Right wall piece of a cable drag chain link, pinned end to end with its copies. Millimetres from the rear pin: x along the chain, y to the bend's centre, z outward from mid-wall.

- Second pin at x 46.4; each joint swings 0.05–50°.
- Rear neighbour's ear (z above 0): 12.3 socket; three pockets to z 2.7, radii 9.6–18.9, 170.05–240°.
- Front neighbour's ear (z below 0): 12 journal to z 3.2; three lugs to z 2.4, radii 10–18.5, 170–190°.
- Ears have radius 22.5; lugs and pockets repeat every 120°.
- Pins: shank 7, head 15 × 1.6, barbs 8.1 across, 6.1 below it.
- Crossbars at x 23.2, cable faces y ±15: lips 9 apart, 1.5 thick, 5.2 long; windows 10.6 × 5.5, centred 7.75 from the wall.
- Cable space begins at z −4.5.
- 150 N pull; 1.5 N·m on the stops.
- Runs dry; 600,000 yearly.

Each end must fit a different neighbour, so the wall is stepped: an inner ear at the rear pin, an outer ear at the front one. Both are 4.35 mm thick, and the chain's wall stays flush. PA6-GF30 gives stiff stops, and moulding along the pin axis forms both ears at once.

The rear ear carries a 12 mm journal and three lugs. At 150 N the journal sees 150 / (12 × 2.35) = 5.3 MPa. At 1.5 N·m each lug takes 35 N. The front ear has the matching socket and blind pockets, and a raised pad around the pin's head.

Two ledges reach 11.5 mm from the wall, into the crossbars. Their heads have 10° flanks that spread the lips, then square shoulders that catch them by about 0.5 mm a side. A 5 mm key stands in each window, with ramps beside it for a screwdriver.

Holes from the ledge tips and from under the outer ear core out the thick middle.

CAD program (CadQuery, mm):

```python
"""Right plate."""

from math import asin, cos, degrees, radians, sin, tan
import cadquery as cq

PITCH = 46.4
HEIGHT = 45
INSIDE_H, INSIDE_W = 30, 50
BEND_R = 55
SWING = round(2 * degrees(asin(PITCH / 2 / BEND_R)))
CAMBER = 0.05  # each pivot stops short of straight, so that the free run arches and comes level when filled
DRAFT, RIB_DRAFT = 1, 0.5
EDGE_R, HOLLOW_R, ROOT_R = 0.4, 0.7, 0.3
PLAY, SNAP_PLAY, SWING_GAP = 0.3, 0.1, 0.4
HALF_WALL = 4.5
EAR_R = HEIGHT / 2
LAP_R = EAR_R + SWING_GAP
HORN_X, HORN_R = 15, 1.5
PAD_D, PAD_H = 34, 0.5
RECESS_AT, RECESS_L, RECESS_W, RECESS_DEPTH = (28, -18.5), 11.5, 4.5, 1.5
NOTCH_W, NOTCH_DEPTH, NOTCH_ANGLE = 6, 1.5, 225
DIMPLE_D, DIMPLE_DEPTH, DIMPLES_AT = 3, 0.2, ((0, -13.5), (9.5, 13))  # where the ejectors bear
GATE_FLAT = 0.5  # keeps the gate's stub out of the running gap
JOURNAL_D, BORE_D = 12, 7.2
MOUTH_D, MOUTH_LEAD = 13.2, 45  # the socket's lead-in
SEAT_D, SEAT_DEPTH = 8.6, 1.7  # room for the pin's barbs, depth
SHOULDER_Z = SEAT_DEPTH - HALF_WALL
LUGS, LUG_ANGLE, LUG_RADII, LUG_H = 3, 20, (10, 18.5), 2.4
LUG_FOOT, EAR_HOLLOW = LUG_ANGLE + 6, 1.8
HEAD_SEAT_D = 15.4
HEAD_H = 1.6
HEAD_SUNK = 0.2
HEAD_Z = HALF_WALL + PAD_H - HEAD_SUNK - HEAD_H
HEAD_SEAT_Z = HEAD_Z - PLAY / 2
BAR_H = 7.2
DECK_T = 1.5
WINDOW_L = 5.5
WINDOW_Y = 17.25
JAW_Y = 19.5
JAW_GAP = 9
LIP_T = 1.5
LEDGE_L, LEDGE_SUNK = 11.5, 0.5
LEDGE_Y = (INSIDE_H / 2 + LEDGE_SUNK, INSIDE_H / 2 + BAR_H - DECK_T)
CATCH, PINCH, LEDGE_LAND, LEDGE_LEAD = 0.5, 0.05, 0.6, 10
NECK_W = JAW_GAP + PINCH
LEDGE_W = NECK_W + 2 * CATCH
GUSSET_L, GUSSET_PITCH, GUSSET_TAPER = 4.5, 3.5, 3
KEY_W = 5
KEY_H = 1.4
KEY_FROM = INSIDE_W / 2 - WINDOW_Y - WINDOW_L / 2 + PLAY / 2
KEY_L = WINDOW_L - PLAY
CORE_W, CORE_H, CORE_Y, CORE_FLOOR = 6.6, 2.6, 17.9, 3
SIDE_CORE_D, SIDE_CORE_END = 2.6, (21, 13, -1.8)
WALL_Z = INSIDE_W / 2 + HALF_WALL


def round_rim(body, start, end, rim):
    return body.faces(">Z" if end > start else "<Z").edges().fillet(rim) if rim else body


def drafted(outline, start, end, angle=DRAFT, rim=0):
    """The outline drawn from one height to another, narrowing on the way, with its far rim rounded."""
    level = cq.Workplane(origin=(0, 0, start))
    # drawn a little too long, then trimmed to the exact height
    prism = level.placeSketch(outline).extrude(1.1 * (end - start), taper=angle)
    prism = prism.intersect(level.box(4 * PITCH, 4 * PITCH, 2 * abs(end - start)))
    return round_rim(prism, start, end, rim)


def disc(diameter, start, end, angle=DRAFT, rim=0, at=(0, 0)):
    """A round boss or bore, drafted in the same way."""
    height, radius = abs(end - start), diameter / 2
    cone = cq.Solid.makeCone(
        radius,
        radius - height * tan(radians(angle)),
        height,
        cq.Vector(at[0], at[1], start),
        cq.Vector(0, 0, 1 if end > start else -1),
    )
    return round_rim(cq.Workplane(obj=cone), start, end, rim)


def rounded(length, width, radius, at):
    return cq.Sketch().push([at]).rect(length, width).reset().vertices().fillet(radius)


def lap(pin_x, end):
    """The room in which two ears overlap and swing."""
    pin = cq.Workplane(origin=(pin_x, 0, 0))
    return pin.circle(LAP_R).extrude(end).union(pin.rect(2 * HORN_X, 2 * HEIGHT).extrude(end))


def lapped(pin_x, way):
    """The outline cut back round the neighbour's ear at pin_x; what lies toward `way` stays, with two horns."""
    return (
        cq.Sketch()
        .push([(PITCH / 2, 0)])
        .slot(PITCH, HEIGHT)
        .reset()
        .push([(pin_x, 0)])
        .circle(LAP_R, mode="s")
        .rect(2 * HORN_X, 2 * HEIGHT, mode="s")
        .reset()
        .clean()
        .vertices("<X" if way > 0 else ">X")
        .fillet(HORN_R)
    )


def sector(start, arc, grow=0):
    """A ring sector about the pin, for a stop lug or its pocket."""
    r0, r1 = LUG_RADII[0] - grow, LUG_RADII[1] + grow

    def polar(r, angle):
        return r * cos(radians(angle)), r * sin(radians(angle))

    outline = (
        cq.Workplane()
        .moveTo(*polar(r0, start + arc))
        .threePointArc(polar(r0, start + arc / 2), polar(r0, start))
        .lineTo(*polar(r1, start))
        .threePointArc(polar(r1, start + arc / 2), polar(r1, start + arc))
        .close()
    )
    return cq.Sketch().face(outline.val()).vertices().fillet(HOLLOW_R)


def around(tool):
    """The tool repeated about the origin, once for each lug."""
    ring = tool
    for i in range(1, LUGS):
        ring = ring.union(tool.rotate((0, 0, 0), (0, 0, 1), i * 360 / LUGS))
    return ring


def rim_cut(angle, depth, width, face_z):
    """A shallow notch or flat in the rim of the ear at the origin."""
    notch = rounded(2 * depth, width, EDGE_R, (EAR_R, 0))
    return drafted(notch, face_z, 0).rotate((0, 0, 0), (0, 0, 1), angle)


def inner_leaf(outline):
    """Inner half of the wall. Its ear, at the origin, carries the journal and the stop lugs."""
    leaf = (
        drafted(outline, 0, -HALF_WALL, rim=EDGE_R)
        .cut(lap(0, -PLAY / 2))
        .union(around(drafted(sector(180 - LUG_ANGLE / 2, LUG_ANGLE), -PLAY / 2, LUG_H, rim=EDGE_R)))
        .union(disc(JOURNAL_D, -PLAY / 2, HEAD_Z, RIB_DRAFT, EDGE_R))
    )
    lap_face = leaf.faces(">Z[1]").val()
    roots = [edge for wire in lap_face.innerWires() for edge in wire.Edges()]
    leaf = leaf.newObject(roots).fillet(ROOT_R)
    # hollows between the lugs keep the wall even
    leaf = leaf.cut(around(drafted(sector(180 + LUG_FOOT / 2, 360 / LUGS - LUG_FOOT), 0, -EAR_HOLLOW)))
    dimples = (
        cq.Workplane(origin=(0, 0, -HALF_WALL))
        .pushPoints(DIMPLES_AT)
        .circle(DIMPLE_D / 2)
        .extrude(DIMPLE_DEPTH)
    )
    return (
        leaf.cut(disc(BORE_D, SHOULDER_Z, HEAD_Z, -RIB_DRAFT))
        .cut(disc(SEAT_D, -HALF_WALL, SHOULDER_Z))
        .cut(rim_cut(NOTCH_ANGLE, NOTCH_DEPTH, NOTCH_W, -HALF_WALL))
        .cut(rim_cut(180, GATE_FLAT, EAR_R, -HALF_WALL))
        .cut(dimples)
    )


def outer_leaf(body, pin_x):
    """Outer half of the wall. Its ear has the rubbing pad, the socket and the blind stop pockets."""
    pocket = sector(180 - LUG_ANGLE / 2 + CAMBER, LUG_ANGLE + SWING - CAMBER, grow=SWING_GAP)
    pin = (pin_x, 0)
    return (
        body.cut(lap(pin_x, PLAY / 2))
        .union(disc(PAD_D, HALF_WALL, HALF_WALL + PAD_H, at=pin))
        .cut(disc(HEAD_SEAT_D, HALF_WALL + PAD_H, HEAD_SEAT_Z, at=pin))
        .cut(disc(JOURNAL_D + PLAY, -PLAY / 2, HEAD_Z, RIB_DRAFT, at=pin))
        .cut(disc(MOUTH_D, 0, LUG_H, MOUTH_LEAD, at=pin))
        .cut(around(drafted(pocket, -PLAY / 2, LUG_H + PLAY)).translate((pin_x, 0, 0)))
    )


def ledge_head():
    """Section of a ledge's head: square shoulders for the bar's lips, and flanks that lead them in."""
    shoulder, land = INSIDE_H / 2 + LIP_T + SNAP_PLAY, LEDGE_W / 2
    top = land - (LEDGE_Y[1] - shoulder - LEDGE_LAND) * tan(radians(LEDGE_LEAD))
    flank = [(land, shoulder), (land, shoulder + LEDGE_LAND), (top, LEDGE_Y[1])]
    return cq.Sketch().polygon([*flank, *[(-x, y) for x, y in reversed(flank)], flank[0]])


def ledges(x, key_w):
    """Both ledges of a plate. Each has a key that stands in a bar's window, between two ramps for a screwdriver."""
    neck = (
        cq.Sketch()
        .push([(0, sum(LEDGE_Y) / 2)])
        .rect(NECK_W, LEDGE_Y[1] - LEDGE_Y[0])
        .reset()
        .vertices(">Y")
        .chamfer((NECK_W - key_w) / 2 - SNAP_PLAY)
        .reset()
        .vertices("<Y")
        .fillet(EDGE_R)
    )
    key = rounded(key_w, 2 * KEY_H, EDGE_R, (0, LEDGE_Y[1]))
    ledge = (
        drafted(neck, -HALF_WALL, -HALF_WALL - LEDGE_L, RIB_DRAFT)
        .union(drafted(ledge_head(), -HALF_WALL, JAW_Y - WALL_Z, RIB_DRAFT))
        .union(drafted(key, -HALF_WALL - KEY_FROM, -HALF_WALL - KEY_FROM - KEY_L, RIB_DRAFT))
    )
    for gusset_x in (-GUSSET_PITCH / 2, GUSSET_PITCH / 2):
        ledge = ledge.union(
            disc(2 * LEDGE_SUNK, -HALF_WALL, -HALF_WALL - GUSSET_L, GUSSET_TAPER, at=(gusset_x, LEDGE_Y[0]))
        )
    return ledge.mirror("XZ", union=True).translate((x, 0, 0))


def corings(x, width, face_z):
    """Blind holes from the ledges' tips, inside the crossbars, into the thick of the wall behind them."""
    section = cq.Sketch().push([(x, CORE_Y)]).slot(width - CORE_H, CORE_H).reset()
    core = drafted(section, -HALF_WALL - LEDGE_L, face_z - CORE_FLOOR, RIB_DRAFT)
    return core.mirror("XZ", union=True)


def side_cores(length):
    """Two blind holes along the chain, from under the outer ear into the thick of the wall."""
    core = cq.Workplane("YZ", origin=SIDE_CORE_END).circle(SIDE_CORE_D / 2).extrude(length)
    return core.mirror("XZ", union=True)


recess = rounded(RECESS_L, RECESS_W, HOLLOW_R, RECESS_AT)
plate = (
    inner_leaf(lapped(PITCH, -1))
    .union(outer_leaf(drafted(lapped(0, 1), 0, HALF_WALL, rim=EDGE_R), PITCH))
    .union(ledges(PITCH / 2, KEY_W))
    .cut(corings(PITCH / 2, CORE_W, HALF_WALL))
    .cut(side_cores(EAR_R))
    .cut(drafted(recess, HALF_WALL, HALF_WALL - RECESS_DEPTH))
)

result = plate
```
